The foot section of an adjustable bed has a welded frame that swings on the knee hinge. This part is its cross beam, one per bed, 4,000 a year.

Datum is the hinge axis and the bed's centre line. The beam's middle lies 276 mm from the hinge. Two 30 mm square side tubes come from the hinge at ±449 mm and are welded to it. Lugs for the lifting links are welded over its ends, with their inner faces at ±636 mm.

The foot board lies on top, 15 mm above the hinge's level with the bed flat. Rubber-capped rests then meet the beam's underside at ±600 mm, 15 mm below that level.

Someone sitting on a corner bends it vertically with up to 440 Nm. Powder coated after welding.

Board and rests leave a height of exactly 30 mm, so strength has to come from width. A 30 x 30 x 1.5 mm tube has a section modulus of about 1,460 mm³, and 440 Nm would take it to 300 MPa, of 355 for S355. Laid flat, 60 x 30 x 1.5 mm gives about 2,680 mm³ and 164 MPa. It is stock hollow section, sawn square to 1,272 mm.

The link lugs cover most of both ends. One 7 mm hole goes down through both walls, 60 mm from one end, as an extra vent and drain. It sits outside the side tubes, away from the long middle stretch.

CAD program (CadQuery, mm):

```python
"""Foot cross tube.

The origin is the beam's middle, on the bed's centre line and 276 mm from the hinge axis
toward the foot, level with it when the bed is flat. x runs across the bed, z up.
"""

import cadquery as cq

BED_W = 1520
RAIL_T = 32
IN_Y = BED_W / 2 - RAIL_T
TUBE = 30
WIDE = 60
THIN_WALL = 1.5
PLATE = 4
FLANGE = 3
SCREW_HOLE = 7
STAGGER = PLATE + FLANGE
STUB_L = 44
FOOT_CROSS_Y = IN_Y - TUBE - STUB_L - 2 * STAGGER - PLATE


def box_tube(length, width, height, wall, vents=()):
    """Hollow section along x."""
    bore = (
        cq.Workplane("XY")
        .box(length, width - 2 * wall, height - 2 * wall)
        .edges("|X")
        .fillet(wall)
    )
    return (
        cq.Workplane("XY")
        .box(length, width, height)
        .edges("|X")
        .fillet(2 * wall)
        .cut(bore)
        .faces(">Z")
        .workplane(origin=(0, 0, 0))
        .pushPoints([(x, 0) for x in vents])
        .hole(SCREW_HOLE)
    )


length = 2 * FOOT_CROSS_Y
width = WIDE
height = TUBE
wall = THIN_WALL

result = box_tube(length, width, height, wall, vents=[length / 2 - 2 * TUBE])
```
